The fine feed screw of a hand plane needs a nut that can also turn, so that pushing the screw's knob sideways skews the blade by its tail. Measured down from the blade's underside, the nut's round socket is 8.0 mm across and 6.2 deep, and an M4 x 0.35 screw crosses its middle at 3.5. From one side, square to that screw and at the same depth, an M3 set screw has to keep the nut in: its steel end stands 2.75 mm from the feed screw's axis and its 1.5 mm nylon tip presses on the feed thread. The nut turns 5° each way, takes 250 N along the screw and must never touch the sliding blade. Yearly need: 1,500.

A plain round nut, threaded across its axis, gives both motions. I turn it from C360 brass, which taps cleanly at this fine pitch and runs well against a steel screw. Both ends are faced and the cross holes follow.

It is 7.98 mm across, so only 0.02 mm of socket play reaches the feed. The height is 5.8 mm: it stands on the socket's floor and stays 0.4 below the blade. That leaves 1.1 mm of brass above the thread and 0.7 below.

The set screw enters through a 3.8 mm window on one side only, so the thread stays whole on the other. The window is wider than the 3 mm screw because the nut turns. At 5° its surface moves 3.99 × sin 5° = 0.35 mm, and the window allows 0.4. The screw's steel end reaches 1.2 mm inside the nut and keeps it from lifting out when the blade is off.

The part in OpenSCAD (millimetres):

```openscad
// Swivel.

$fn = 96;

FINE_BREAK = 0.2;
FEED_D = 4;
FEED_DEPTH = 3.5;
UNDER_BLADE = 0.4;
SOCKET_D = 8;
SOCKET_DEPTH = 6.2;
SOCKET_PLAY = 0.02;
SWIVEL_WINDOW = 3.8;
SWIVEL_D = SOCKET_D - SOCKET_PLAY;

module swivel() {
    r = SWIVEL_D / 2;
    rotate_extrude()
        polygon([
            [0, -SOCKET_DEPTH],
            [r - FINE_BREAK, -SOCKET_DEPTH],
            [r, -SOCKET_DEPTH + FINE_BREAK],
            [r, -UNDER_BLADE - FINE_BREAK],
            [r - FINE_BREAK, -UNDER_BLADE],
            [0, -UNDER_BLADE]
        ]);
}

module feed() {
    translate([0, 0, -FEED_DEPTH])
        rotate([0, 90, 0])
            cylinder(h = 2 * SWIVEL_D, d = FEED_D, center = true);
}

// The window that the set screw reaches through
module window() {
    translate([0, 0, -FEED_DEPTH])
        rotate([-90, 0, 0])
            cylinder(h = SWIVEL_D, d = SWIVEL_WINDOW);
}

difference() {
    swivel();
    feed();
    window();
}
```
